- Purpose: the upper contact of a 100 A drop-out fuse, which also holds the fuse shut until it is pulled or drops.
- Datum: middle of the post head's top; x away from the hinge, z up.
- Root: against the face of a steel lug at x = 3.8 mm, 28 mm high, under one M8 bolt at z = 19 mm. A copper bar clamps it from the +x side.
- Moving contact: a bar 6 mm across, centred at x = -16, z = 107 mm when shut. It arrives from above and touches on both sides of a 22 mm middle gap. A pointed keel reaches 26 mm below the bar's centre and arrives first. On each side of the gap the keel has a runner, which curves up to the bar's front at a radius of 30 mm.
- Spring: 18 mm across, 17.5 mm long when fitted, from a wall at x = 9 mm, centred at z = 92 mm. Its guide pin is 7 mm, with a 13 mm head whose underside is at x = -16.2 mm.
- Contact force about 80 N.
- Room: 49 mm between steel sides.
- All weathers. 3,000 a year.

Contact and catch can be one strip if its shape does the latching. It is spring-temper phosphor bronze, 42 x 1.2 mm, laser-cut, bent and silvered.

When the fuse is shut, the strip leans forward from the lug to a flat at x = -9.1 mm, where the spring bears. Above that it slopes over the bar at 122 degrees, to a hump. The slope turns the contact force 32 degrees downwards, so 80 N holds the bar down with 80 x sin 32° = 42 N before friction. Above the hump is a ramp at 76 degrees, and the top is folded over behind it. While the fuse is open, the leaf rests about 6.5 mm further forward, on the pin's head, and its top lies in the bar's way. The keel passes in front of the top, and its runners wedge the leaf back before the bar comes down.

At 42 mm wide the leaf clears the sides by 3.5 mm and gives about 10 mm of contact on each side of the gap. The 10.5 mm hole round the guide pin leaves 37.8 mm² for the current, or 2.6 A/mm². It lets the leaf tilt on the pin, but stops at the 13 mm head.

Bent only to the shape in which it sits when shut, the leaf would miss part of the 80 N. Its root is therefore bent 6 degrees further forward, which is 8 mm at the bar. At 3 x 110,000 x 6.05 / 81³ = 3.8 N/mm that is worth up to 30 N. The program draws the leaf free, with this bend in it.

CAD program (OpenSCAD, mm):

```openscad
// Latch leaf, free, as it is bent. Its root is bent 6 degrees further forward than it sits when shut.

$fn = 96;
eps = 0.01;

// A point (x, z) of the side view: so far along a direction, and so far to the left of it.
function along(length, angle, left = 0) =
    [length * cos(angle) - left * sin(angle), length * sin(angle) + left * cos(angle)];

M8_HOLE = 8.5;
BAR_T = 4;
CLAMP_R = 3;
// strip CuSn6 in spring temper
LEAF_W = 42;
LEAF_T = 1.2;
LEAF_R = 2.5;
GUIDE_HOLE = 10.5;
LATCH_FITTED = 17.5;
// the root is bent so much further than it sits
LATCH_LEAF_FREE = 6;
HOOD_T = 2.5;
HOOD_BACK = 11.5;
HOOD_FROM = 8;
HOOD_SEAT = 104;
HOOD_BOLT_Z = 19;
LATCH_GUIDE = 92;
LUG_H = 28;
HOOD_IN = HOOD_BACK - HOOD_T;
LUG_FACE = HOOD_IN - BAR_T - LEAF_T;
// the arm's nose latches under the leaf's hump, inside the hood
NOSE_D = 6;
FLANK = 122;
RAMP = 76;
NOSE = [-16, HOOD_SEAT + NOSE_D / 2];
SEAT_X = HOOD_IN - LATCH_FITTED - LEAF_T / 2;
ROOT_X = LUG_FACE + LEAF_T / 2;
TOUCH = NOSE + along(0, FLANK, -(NOSE_D + LEAF_T) / 2);
HUMP = TOUCH + along(5.5, FLANK);
APEX = HUMP + along(29, RAMP);
LATCH_LEAF = [
    [ROOT_X, HOOD_FROM],
    [ROOT_X, LUG_H + 4],
    [SEAT_X, LATCH_GUIDE - 12],
    TOUCH + along((SEAT_X - TOUCH[0]) / cos(FLANK), FLANK),
    HUMP,
    APEX,
    APEX + along(26, RAMP - 150)
];

// Where a point of the shut leaf, above the root's bend, lies while the leaf is free.
function freed(point) =
    let (bend = LATCH_LEAF[1], arm = point - bend)
    bend + along(arm[0], LATCH_LEAF_FREE, arm[1]);

FREE_LEAF = [LATCH_LEAF[0], for (i = [1 : len(LATCH_LEAF) - 1]) freed(LATCH_LEAF[i])];

function heading(from, to) = atan2(to[1] - from[1], to[0] - from[0]);

// One side of a path with rounded bends, so far to the left of its middle line.
function strip_side(path, radius, left) =
    let (last = len(path) - 1)
    [
        path[0] + along(0, heading(path[0], path[1]), left),
        for (i = [1 : last - 1])
            let (
                a = heading(path[i - 1], path[i]),
                turn = heading(path[i], path[i + 1]) - a,
                r = sign(turn) * radius,
                centre = path[i] + along(-radius * tan(abs(turn) / 2), a, r),
                steps = ceil($fn * abs(turn) / 360)
            )
            for (k = [0 : steps])
                centre + along(0, a + turn * k / steps, left - r),
        path[last] + along(0, heading(path[last - 1], path[last]), left)
    ];

// Cuts the two corners round at an end of the strip that points along an angle.
module round_end(end, angle, width, thickness, r) {
    translate([end[0], 0, end[1]])
        rotate([0, -angle, 0])
            for (side = [0, 1])
                mirror([0, side, 0])
                    translate([-r, width / 2 - r, 0])
                        linear_extrude(height = thickness + 2 * eps, center = true)
                            difference() {
                                square(r + eps);
                                circle(r);
                            }
}

// A conductor, bent along its middle line, with its four corners rounded.
module bent_strip(path, width, thickness, radius) {
    last = len(path) - 1;
    left_side = strip_side(path, radius + thickness / 2, thickness / 2);
    right_side = strip_side(path, radius + thickness / 2, -thickness / 2);
    difference() {
        rotate([90, 0, 0])
            linear_extrude(height = width, center = true)
                polygon(concat(
                    right_side,
                    [for (i = [len(left_side) - 1 : -1 : 0]) left_side[i]]
                ));
        round_end(path[0], heading(path[1], path[0]), width, thickness, CLAMP_R);
        round_end(path[last], heading(path[last - 1], path[last]), width, thickness, CLAMP_R);
    }
}

difference() {
    bent_strip(FREE_LEAF, LEAF_W, LEAF_T, LEAF_R);
    // each hole's middle, tilt and diameter; the guide hole turns with the leaf
    for (hole = [[[ROOT_X, HOOD_BOLT_Z], 0, M8_HOLE],
                 [freed([SEAT_X, LATCH_GUIDE]), LATCH_LEAF_FREE, GUIDE_HOLE]])
        translate([hole[0][0], 0, hole[0][1]])
            rotate([0, 90 - hole[1], 0])
                cylinder(d = hole[2], h = 2 * LATCH_FITTED, center = true);
}
```
